- Job: hold an accessory rail off the end of an operating-table adapter, so that clamps can hook behind it.
- The rail is 25 mm high and 10 thick. Its back face stands 14 mm from the adapter's flat aluminium end face.
- Two M6 screws, 44 mm apart on the rail's centreline, pass through rail and gap into the adapter. There is one spacer on each; each screw is tightened to about 5 kN.
- Clamps need 3 mm free behind the rail's upper and lower edges, along its whole length.
- Load: 50 N hanging 100 mm outside the rail, which is 6.2 Nm at the adapter's face, shared by two spacers.
- Indoors, wiped with disinfectant.
- 20 a year.

The gap fixes the length at 14 mm and the M6 screw asks for a 6.6 mm bore, so the outside diameter is the real choice. Clamps need 3 mm behind each edge of a 25 mm rail, which allows 19. I take 18 and leave 3.5.

A wide foot matters because the rail's load tries to tip the spacer. Each one sees 3.1 Nm. With 5 kN in the screw and an end face 17 mm across inside its chamfers, its edge would begin to lift only at 5,000 N x (8.5² + 3.3²) / (4 x 8.5) mm = 12 Nm. The same face spreads the screw's force over about 193 mm², or 26 MPa, which the aluminium bears without a dent.

It is a plain ring turned from 303 stainless bar, which stands wiping without a coating. The outer edges have 0.5 mm chamfers, as hands and cloths pass behind the rail.

The model, in CadQuery:

```python
"""Rail spacer."""

import cadquery as cq

CLEAR = {1.6: 1.8, 2: 2.2, 3: 3.4, 4: 4.5, 5: 5.5, 6: 6.6}
ADAPTER_HL = 227
END_T = 7
RAIL_OUT = 248

result = (
    cq.Workplane("XY")
    .circle(18 / 2)
    .extrude(RAIL_OUT - ADAPTER_HL - END_T)
    .faces("<Z or >Z")
    .edges()
    .chamfer(0.5)
    .faces("<Z")
    .workplane()
    .hole(CLEAR[6])
)
```
